On each end of a slowly turning 100 t frame, a bearing's inner ring, 400 mm bore and 480 outside, must be clamped against a shoulder. The 400 mm journal inside it ends 1 mm short of the ring's face and has a 121 mm bore, which must stay open for a beam pipe. Axial load reaches 50 kN. At one end an encoder ring of 440 mm bore is centred on this part and fixed by six M6 on a 410 circle; at the other, a pipe flange is fixed by four M8 on a 170 circle. One design serves both ends, 16 a year.

A thick washer does the clamping. Because the journal stops 1 mm short, the plate presses on the bearing ring and not on the shaft.

I cut it by plasma from 25.4 mm S355 plate. Eight M20 screws on a 300 circle sit in the journal's solid wall. The 50 kN acts about 60 mm outside them, which stresses the plate to about 36 MPa between the screw holes. The screws' own pull bends it in the same way, because the 1 mm gap leaves it unsupported under them. Tightened as usual, to some 125 kN each, they would take it past 700 MPa, twice its yield, and dish it onto the journal. So they get only 50 N m, about 12.5 kN each, and thread lock. That clamps the ring with 100 kN, twice the load, at about 73 MPa.

Only the rim needs accuracy, because the encoder ring locates on it. It is milled to 439.6 mm, 0.4 under the ring's bore, with the plate screwed down through pilot holes that are afterwards drilled out to 22. Those holes let the plate sit 1 mm off the journal's axis, which would put the encoder's reading out by about a quarter of a degree. So before the M20 screws are tightened, the frame is turned and the rim is set to run true within 0.1 mm on a dial gauge. The encoder ring can still sit 0.2 mm off the rim's centre, which is another 0.05 degree, so it is set true in the same way before its M6 screws are tightened.

Both thread patterns, six M6 and four M8, are in every plate. That costs a few holes and saves keeping two versions. The centre is opened to 121, flush with the journal's bore.

The model, in CadQuery:

```python
"""End plate."""

import cadquery as cq

INCH = 25.4

JOURNAL_BORE = 121
END_PLATE_D = 440
# radius, start angle, sweep, count
END_BOLTS = (300 / 2, 22.5, 360, 8)
RING_SCREWS = (410 / 2, 0, 360, 6)
ENTRY_SCREWS = (170 / 2, 45, 360, 4)
CLEAR = {3: 3.4, 4: 4.5, 5: 5.5, 6: 6.6, 8: 9, 10: 11, 12: 13.5, 16: 17.5, 20: 22, 24: 25}
LARGE_FIT = 0.2


def make_end_plate():
    return (
        cq.Workplane("XY")
        .circle((END_PLATE_D - 2 * LARGE_FIT) / 2)
        .circle(JOURNAL_BORE / 2)
        .extrude(INCH)
        .faces(">Z")
        .workplane(origin=(0, 0, INCH))
        .tag("top")
        .polarArray(*END_BOLTS)
        .hole(CLEAR[20])
        .workplaneFromTagged("top")
        .polarArray(*ENTRY_SCREWS)
        .hole(8)
        .workplaneFromTagged("top")
        .polarArray(*RING_SCREWS)
        .hole(6)
    )


result = make_end_plate()
```
